Set a laser scanner at the right height behind the slot in a robot's front cover. The datum is a point on the steel base plate, midway between two M5 threads 68 mm to the left and right of it.

The scan plane must lie 129.5 mm above the plate and stay level. In the scanner it is 72 mm above the underside. The scanner weighs 0.28 kg. Its foot is 86 mm wide and 30 deep, with clearance holes for M3 screws 37 mm to each side of its centre, which stands over the datum. There is no access for nuts once the scanner is on.

Fore and aft, keep within 38 mm of the datum. The robot rolls over 5 mm sills, so expect jolts of 5 g. We build 300 robots a year, with one scanner each.

The seat must be 129.5 − 72 = 57.5 mm above the base plate. A top-hat of 3.04 mm S235, laser-cut and bent, gives that height in one piece. It stands on both sides of the scanner, so jolts don't tilt the scan plane as they would on a single upright. The load itself is small: 0.28 kg at 5 g is 14 N.

The tunnel is 96 mm wide inside, so the 86 mm scanner foot lies wholly on the flat top. Two M3 threads are tapped straight into the sheet, with six turns each; no nuts are needed.

The feet reach 78 mm to each side, with 5.5 mm holes at 68 mm. That is far enough outside the uprights to put a key on the screws from above. The bracket is 48 mm deep, well inside the room fore and aft. It is zinc-plated, with the threads masked.

CAD program (FreeCAD, mm):

```python
"""Scanner bracket."""

import FreeCAD as App
import Part
from FreeCAD import Vector


def pair(x, y=0):
    return [(x, y), (-x, y)]


METRIC = {3: (0.5, 3.4, 5.5, 2.5, 5.5), 4: (0.7, 4.5, 7, 3, 7), 5: (0.8, 5.5, 8.5, 4, 8), 6: (1, 6.6, 10, 5, 10), 8: (1.25, 9, 13, 6, 13), 10: (1.5, 11, 16, 8, 16)}
CLEAR = {d: row[1] for d, row in METRIC.items()}
SHEET, PLATE = 3.04, 9.53
GROUND, BASE_T = 25, PLATE
BASE_TOP = GROUND + BASE_T
SCANNER_Z = 92
SCANNER_EARS = pair(37)
SCANNER_FEET = pair(68)


def round_bends(shape, points, r):
    """Round the edges along Y that pass through the points (x, z)."""
    edges = [e for e in shape.Edges
             if any(e.CenterOfMass.distanceToPoint(Vector(x, 0, z)) < 1e-3 for x, z in points)]
    return shape.makeFillet(r, edges)


def holes(shape, points, d):
    """Holes along Z, right through."""
    box = shape.BoundBox
    drills = [Part.makeCylinder(d / 2, box.ZLength + 2, Vector(x, y, box.ZMin - 1)) for x, y in points]
    return shape.cut(drills)


def top_hat(half, high, toe, t, r, depth):
    """A bent sheet, depth to each side of the XZ plane."""
    near = [(-toe, 0), (-half, 0), (-half, high), (half, high), (half, 0), (toe, 0)]
    far = [(toe, t), (half + t, t), (half + t, high + t), (-half - t, high + t), (-half - t, t), (-toe, t)]
    points = [Vector(x, -depth, z) for x, z in near + far]
    section = Part.Face(Part.makePolygon(points + points[:1]))
    hat = section.extrude(Vector(0, 2 * depth, 0))
    hat = round_bends(hat, pair(half, high) + pair(half + t, t), r)
    return round_bends(hat, pair(half, 0) + pair(half + t, high + t), r + t)


x = SCANNER_FEET[0][0]
p = top_hat(x - 20, SCANNER_Z - SHEET - BASE_TOP, x + 10, SHEET, 3.5, 24)
p = holes(p, SCANNER_FEET, CLEAR[5])
p = holes(p, SCANNER_EARS, 3)

result = p
Part.show(result)
```
